A plate on top of an oil can's cap ties the handle to the cap and guides the pump rod. Datum: centre of the cap's flat top, x toward the handle.

- Cap: 38.5 mm across, 0.5 mm sheet, with 3.1 mm holes at x −1.5, y ±10.5 for locating the plate.
- Spout: leaves the cap leaning 48° away from the handle. At the cap's face it is 12 mm wide at x −5.5 and reaches back to x 3.8. The plate should steady it against knocks.
- Rod: 3 mm, upright at x 7, rising 12 mm. It must be free to tilt about 2°. Under its head is a 90° cone, 3 to 3.7 mm across, that must plug the hole at rest. Air enters the can along the rod during a stroke.
- Handle: a strip 17.5 mm wide. One end lies on the plate from x 36.5 outward, with a 2.6 mm hole at x 43.5. The other lies under it from x 21, with a 2.6 mm hole at x 26.
- Load: 70 N upward at x 7, held back by the handle.
- 50,000 a year.

The plate works as a short beam. Where the handle's upper end first bears, it carries 70 × 29.5 = 2,065 N·mm. At 17.5 × 2.5 mm that is 113 MPa, so I use S355 strip, which yields at about three times that. It is a flat blank with no bends, so the harder steel costs little in the press.

The front is a fork round the spout's root with 0.2 mm of play. A braze fillet there takes the knocks. The arm matches the handle's width and ends at x 50, with 2.6 mm rivet holes at x 26 and 43.5.

Two 3 mm pegs are half-sheared 0.5 mm down into the cap's holes. They locate the plate without extra parts. Their ends lie flush with the cap's underside, and there the plate is plug welded from below, each peg to the edge of its hole. A weld in the pits above them would not reach the cap, as 2 mm of steel lies between.

The rod's guide is 3.1 mm, countersunk at 90° to 3.5 mm. Its 0.1 mm of play over 2.3 mm of length lets air in and allows 2.5° of tilt. It is drilled and reamed after brazing, so that no braze can foul the seat.

The model, in FreeCAD:

```python
"""Carrier."""

import FreeCAD as App
import Part
from FreeCAD import Vector
from math import acos, cos, hypot, pi, radians, sin, sqrt

sheet = 0.5
pump_x, root_d, tip_d = -5.5, 12, 3.8
spout_lean, spout_bend, spout_radius = 48, 40, 36
spout_run = 93
spout_tip = 10
spout_l = spout_run + spout_radius * radians(spout_bend) + spout_tip
taper = (root_d - tip_d) / spout_l
strip_w = 17.5
carrier_t = 2.5
fork_r, fork_tip, fork_corner, fork_blend, carrier_end = 16.5, -6, 2, 6, 50
fork_play = 0.2  # the fork hugs the spout's root
peg_d, pegs = 3, [(-1.5, -10.5), (-1.5, 10.5)]  # half-sheared: a pit on top, and below a peg that locates in the cap
fork_root = pump_x + root_d / 2 / (cos(radians(spout_lean)) - taper / 2 * sin(radians(spout_lean))) + fork_play
rivet_xs = (43.5, 26)
rivet_hole = 2.6
rod_x = 7
guide_d = 3.1
guide_seat = 3.5

# the ellipse's angle where the fork's corner rounding touches it
root_a, root_b = fork_root - pump_x, root_d / 2 + fork_play
t = pi / 2
for _ in range(30):
    normal = hypot(root_b * cos(t), root_a * sin(t))
    t = acos((fork_tip + fork_corner - pump_x) / (root_a + fork_corner * root_b / normal))
normal = hypot(root_b * cos(t), root_a * sin(t))
corner_y = (root_b + fork_corner * root_a / normal) * sin(t)

# centres of the blends at the fork's tip and at the strip
tip_x = fork_tip + fork_blend
tip_y = sqrt((fork_r - fork_blend) ** 2 - tip_x**2)
tip_k = fork_r / (fork_r - fork_blend)
neck_y = strip_w / 2 + fork_blend
neck_x = sqrt((fork_r + fork_blend) ** 2 - neck_y**2)
neck_k = fork_r / (fork_r + fork_blend)


def arc(centre, start, end):
    """The shorter arc from start to end."""
    middle = (start - centre) + (end - centre)
    middle.normalize()
    return Part.Arc(start, centre + middle * (start - centre).Length, end).toShape()


root = Part.Ellipse(Vector(pump_x, 0, 0), root_a, root_b)
corner_end = Vector(fork_tip, corner_y, 0)
tip_start = Vector(fork_tip, tip_y, 0)
tip_end = Vector(tip_x * tip_k, tip_y * tip_k, 0)
neck_start = Vector(neck_x * neck_k, neck_y * neck_k, 0)
neck_end = Vector(neck_x, strip_w / 2, 0)
strip_end = Vector(carrier_end - strip_w / 2, strip_w / 2, 0)

side = [
    root.toShape(0, t),
    arc(Vector(fork_tip + fork_corner, corner_y, 0), root.value(t), corner_end),
    Part.LineSegment(corner_end, tip_start).toShape(),
    arc(Vector(tip_x, tip_y, 0), tip_start, tip_end),
    arc(Vector(0, 0, 0), tip_end, neck_start),
    arc(Vector(neck_x, neck_y, 0), neck_start, neck_end),
    Part.LineSegment(neck_end, strip_end).toShape(),
]
other_side = [edge.mirror(Vector(0, 0, 0), Vector(0, 1, 0)) for edge in reversed(side)]
round_end = Part.Arc(strip_end, Vector(carrier_end, 0, 0), Vector(strip_end.x, -strip_end.y, 0)).toShape()
plan = Part.Wire(side + [round_end] + other_side)

carrier = Part.Face(plan).extrude(Vector(0, 0, carrier_t))

holes = [Part.makeCylinder(rivet_hole / 2, carrier_t, Vector(x, 0, 0)) for x in rivet_xs]
holes += [Part.makeCylinder(peg_d / 2, sheet, Vector(x, y, carrier_t - sheet)) for x, y in pegs]
holes.append(Part.makeCylinder(guide_d / 2, carrier_t, Vector(rod_x, 0, 0)))
for hole in holes:
    carrier = carrier.cut(hole)

seat_depth = (guide_seat - guide_d) / 2
carrier = carrier.cut(
    Part.makeCone(guide_d / 2, guide_seat / 2, seat_depth, Vector(rod_x, 0, carrier_t - seat_depth))
)

carrier = carrier.multiFuse([Part.makeCylinder(peg_d / 2, sheet, Vector(x, y, -sheet)) for x, y in pegs])

result = carrier
Part.show(result)
```
